A plate washer draws its wash liquid from two bottles that stand behind it on the bench. Design the bottle. Depths are measured down from the neck's rim.

- Holds 2.5 l below the neck.
- Takes a screw cap of 90 mm bore with a coarse round thread, pitch 4 mm, engaging from 3 to 17 mm. The cap's skirt ends at 22.6 mm and is 102 mm across there.
- The cap presses a foam ring, 78 mm inside and 90.2 outside, onto the rim. It is closed by hand with up to 1.5 N m.
- A dip tube hangs from the cap. Its sieve is 12 mm across, 20 mm off centre, and ends at 232 mm. It must hang free, with little liquid left below it.
- Contents: water with buffer salts, detergent or ethanol, 15 to 35 °C.
- Two per washer, 3,000 a year.

The dip tube fixes the height and the 2.5 l then fix the width. With the bottle 238 mm high, the inner floor lies 4.2 mm below the sieve's end around the edge, and 2.2 mm below it where the floor is raised. The sieve hangs free. Over a flat floor, less than 13,355 mm² x 4.2 mm = 56 ml would stay out of reach. The raised part fills 10 ml of that, which leaves less than 46 ml.

A body 134 mm across has that inner area, so 2.5 l stands about 191 mm up, below the neck.

HDPE stands all the liquids, and blow moulding makes a closed body with a narrower neck in one piece. The wall is 1.8 mm. The shape is round, with radii of 14 mm at the foot, 30 at the shoulder and 4 under the neck, so the plastic stretches without sharp corners where it would thin.

A foot that is flat right across wouldn't stand firmly: blow moulding leaves a pinched seam across the floor, and the middle sags as it cools, so the bottle would rock. The floor is therefore raised 2 mm inside a standing ring, which is 90 mm across inside and 106 outside. Where the seam crosses the ring, a notch 1.5 mm deep keeps it off the bench. The raised floor and the notches have gentle slopes, so the mould's halves slip out from under them. The sieve still hangs 4.2 - 2 = 2.2 mm clear.

The neck is 90 mm across to fit the cap, and 30 mm high. That holds the 14 mm of thread and keeps the cap's skirt off the shoulder. Its rim is flat, for the foam ring.

CAD program (CadQuery, mm):

```python
"""Supply bottle. z runs up from the foot, so the neck's rim lies at z = 238."""

import cadquery as cq

BOTTLE_D, BOTTLE_SHOULDER, BOTTLE_H, BOTTLE_WALL = 134, 208, 238, 1.8
NECK_D = 90
RING_D, FLOOR_RISE, FLOOR_SLOPE = 90, 2, 10  # the floor is raised inside a standing ring; the slope's length
NOTCH_W, NOTCH_DEEP, NOTCH_SLOPE = 20, 1.5, 6  # in the ring, where the mould's pinched seam crosses it


def bottle_body(inset):
    r, neck = BOTTLE_D / 2 - inset, NECK_D / 2 - inset
    body = (
        cq.Workplane("XZ")
        .polyline([
            (0, inset),
            (r, inset),
            (r, BOTTLE_SHOULDER - 16 - inset * 0.5),
            (neck, BOTTLE_SHOULDER - inset * 0.5),
            (neck, BOTTLE_H),
            (0, BOTTLE_H),
        ])
        .close()
        .revolve(360, (0, 0, 0), (0, 1, 0))
    )
    # the centre of each round edge lies on the axis
    for height, radius in ((0, 14 - inset), (BOTTLE_SHOULDER - 16, 30 - inset), (BOTTLE_SHOULDER, 4 + inset)):
        body = body.edges("%CIRCLE").edges(cq.selectors.NearestToPointSelector((0, 0, height))).fillet(radius) if False else (
            body.edges(cq.selectors.NearestToPointSelector((0, 0, height))).fillet(radius)
        )
    # what raises the floor and notches the ring; both reach as far below the floor as above it
    ring, notch = RING_D / 2, NOTCH_W / 2
    raised = (
        cq.Workplane("XZ")
        .polyline([
            (0, inset - FLOOR_RISE),
            (ring + FLOOR_SLOPE, inset - FLOOR_RISE),
            (ring - FLOOR_SLOPE, inset + FLOOR_RISE),
            (0, inset + FLOOR_RISE),
        ])
        .close()
        .revolve(360, (0, 0, 0), (0, 1, 0))
    )
    seam = (
        cq.Workplane("XZ")
        .polyline([
            (-notch - NOTCH_SLOPE, inset - NOTCH_DEEP),
            (notch + NOTCH_SLOPE, inset - NOTCH_DEEP),
            (notch - NOTCH_SLOPE, inset + NOTCH_DEEP),
            (NOTCH_SLOPE - notch, inset + NOTCH_DEEP),
        ])
        .close()
        .extrude(BOTTLE_D / 2, both=True)
    )
    return body.cut(raised).cut(seam)


result = bottle_body(0).cut(bottle_body(BOTTLE_WALL))
```
